- Chassis plate of a 1.2 kg indoor tracked robot; 2 a year. Datum: floor, midway between the wheels, x rearward. Top face at z 34.9.
- Four wheel hubs, bore hexagonal, 5.7 across flats, 14 wide, centred at x ±75.3, y ±55.5, z 31.7. They mustn't turn; the wheels round them, 59.8 across, do. Pull on each: up to 26.5 N.
- Tracks fill y 43.6 to 67.4, nail heads included, and cross the axles' height at x ±103 to ±107. Keep 20 clear below.
- Screws from below, 2.9: bridge (±22, ±41); case (-52.8 and 26.8, ±28.8); drive mounts (50.2 and 90.2, ±29.5), which shift 1.5 forward to 9 back in steps of 1.5 and have matching grooves, 7.2 wide.
- Screws from below, 2.2: servo holder (-84.5, ±12.75); switch box (111, ±19.5).
- Conical sockets, 3.8 wide, in those parts: (±10, ±45); (-52.8 and 26.8, 0); (-97.5, ±12.75); (106, ±19.5).
- Battery, 51 x 43.5, centred at x 76, under a 12 mm strap.

Two a year and this many hole positions call for one PLA print, flat on the bed.

The plate is 6 mm thick. Its underside lies at z 28.9, level with the lower flats of the axle stubs, so stubs and plate print together and the stubs bend along their layers. A stub is a hexagon of 5.5 mm across flats, which stops the hub from turning. The pull acts 7 mm from the shoulder: 26.5 x 7 / 17.3 = 11 MPa. The shoulders end at y 48.5, where the hubs stop.

Wings 132 mm wide between the wheels carry the bridge's feet. Behind x 96 the plate is 76 mm wide and passes 5.6 mm clear of each track.

The drive mounts get slots, and six ridges each that take the track's pull, so the screws only clamp. Conical pips locate the other parts. Two cross slots take the battery strap.

The model, in CadQuery:

```python
"""Base. Its underside lies on z = 0, which is 28.9 above the floor; x and y are the robot's."""

import math

import cadquery as cq

LEFT, RIGHT = -1, 1
SIDES = (LEFT, RIGHT)
SCREW_CLEAR = 3.3
SMALL_CLEAR = 2.4
PIP_D, PIP_H = 3.4, 1.2
LEAD_IN = 0.4
TRACK_Y = 55.5
WHEEL_W = 14
WHEELBASE = 150.6
DRIVE_X = 80.3
STUB_AF = 5.5
SERVO_SHAFT = 10.1  # from the middle of the drive servo
BASE_FRONT, BASE_W, BASE_T, BASE_FRONT_R = -102, 90, 6, 10
TAIL_FROM, TAIL_W, BASE_REAR, BASE_REAR_R = 96, 76, 115, 14  # the tail passes between the tracks, 5.6 clear of each
WING_L, WING_SPAN, WING_R = 80, 132, 5
WING_HOLE_D, WING_HOLE_X, WING_HOLE_Y = 3, 10, 60
SHOULDER_W = 10
BRIDGE_PIPS = [(i * 10, j * 45) for i in (-1, 1) for j in (-1, 1)]
BRIDGE_SCREWS = [(i * 22, j * 41) for i in (-1, 1) for j in (-1, 1)]
HOLDER_SCREWS = [(-6.5, j * 12.75) for j in (-1, 1)]
HOLDER_PIPS = [(6.5, j * 12.75) for j in (-1, 1)]
NOSE_X = -91
MOUNT_Y = 29.5
MOUNT_X = DRIVE_X - SERVO_SHAFT
MOUNT_SCREWS = [(-20, 0), (20, 0)]
RACK_PITCH = 1.5
RACK_W = 7
RACK_H = 0.6
RACK_TEETH = 6
TEETH_AHEAD, TEETH_BACK = 1, 6  # a mount is set by whole ridges, over the length of one link
CASE_X = -13
CASE_SCREWS = [(i * 39.8, j * 28.8) for i in (-1, 1) for j in (-1, 1)]
CASE_PIPS = [(-39.8, 0), (39.8, 0)]
PACK_L = 51
PACK_X = 76
STRAP_W, STRAP_T = 12, 1.2
BOX_L = 12
BOX_X = BASE_REAR - BOX_L / 2
BOX_SCREWS, BOX_PIPS = [(2, j * 19.5) for j in (-1, 1)], [(-3, j * 19.5) for j in (-1, 1)]


def rack(teeth):
    """Ridges across x with hipped ends, which stand on z = 0."""
    return (
        cq.Workplane("XY")
        .rarray(RACK_PITCH, 1, teeth, 1)
        .rect(RACK_PITCH - 0.1, RACK_W)
        .extrude(RACK_H, taper=45)
    )


def moved_by(places, x, y=0, turn=1):
    return [(x + turn * u, y + turn * v) for u, v in places]


base = (
    cq.Workplane("XY", origin=(BASE_FRONT, 0, 0))
    .box(TAIL_FROM - BASE_FRONT, BASE_W, BASE_T, centered=(False, True, False))
    .edges("|Z and <X")
    .fillet(BASE_FRONT_R)
    .edges("|Z and >X")
    .chamfer((BASE_W - TAIL_W) / 2)
)
tail = (
    cq.Workplane("XY")
    .box(BASE_REAR, TAIL_W, BASE_T, centered=(False, True, False))
    .edges("|Z and >X")
    .fillet(BASE_REAR_R)
)
wings = (
    cq.Workplane("XY")
    .box(WING_L, WING_SPAN, BASE_T, centered=(True, True, False))
    .edges("|Z")
    .fillet(WING_R)
)
# shoulders that the wheel hubs stop on
shoulders = (
    cq.Workplane("XY")
    .rarray(WHEELBASE, 1, 2, 1)
    .rect(SHOULDER_W, 2 * TRACK_Y - WHEEL_W)
    .extrude(BASE_T)
)
stubs = (
    cq.Workplane("XZ", origin=(0, TRACK_Y + WHEEL_W / 2, 0))
    .pushPoints([(i * WHEELBASE / 2, STUB_AF / 2) for i in (-1, 1)])
    .polygon(6, STUB_AF / math.cos(math.pi / 6))
    .extrude(2 * TRACK_Y + WHEEL_W)
    .faces("|Y")
    .edges()
    .chamfer(LEAD_IN)
)
base = base.union(tail).union(wings).union(shoulders).union(stubs)

mount_screws = [place for side in SIDES for place in moved_by(MOUNT_SCREWS, MOUNT_X, side * MOUNT_Y)]
holes = (
    cq.Workplane("XY")
    .pushPoints(BRIDGE_SCREWS + moved_by(CASE_SCREWS, CASE_X))
    .circle(SCREW_CLEAR / 2)
    .pushPoints(moved_by(mount_screws, (TEETH_BACK - TEETH_AHEAD) * RACK_PITCH / 2))
    .slot2D((TEETH_BACK + TEETH_AHEAD) * RACK_PITCH + SCREW_CLEAR, SCREW_CLEAR)
    .pushPoints(moved_by(HOLDER_SCREWS, NOSE_X, turn=-1) + moved_by(BOX_SCREWS, BOX_X))
    .circle(SMALL_CLEAR / 2)
    .rarray(2 * WING_HOLE_X, 2 * WING_HOLE_Y, 2, 2)
    .circle(WING_HOLE_D / 2)
    .pushPoints([(PACK_X + i * (PACK_L + STRAP_T) / 2, 0) for i in (-1, 1)])  # slots for the battery strap
    .slot2D(STRAP_W + 4, STRAP_T + 1, 90)
    .extrude(BASE_T)
)
base = base.cut(holes)

seats = BRIDGE_PIPS + moved_by(CASE_PIPS, CASE_X) + moved_by(HOLDER_PIPS, NOSE_X, turn=-1) + moved_by(BOX_PIPS, BOX_X)
pips = (
    cq.Workplane("XY", origin=(0, 0, BASE_T))
    .pushPoints(seats)
    .eachpoint(cq.Solid.makeCone(PIP_D / 2, PIP_D / 2 - PIP_H, PIP_H), useLocalCoordinates=True)
)
base = base.union(pips)
for side in SIDES:
    base = base.union(rack(RACK_TEETH).translate((MOUNT_X, side * MOUNT_Y, BASE_T)))

result = base
```
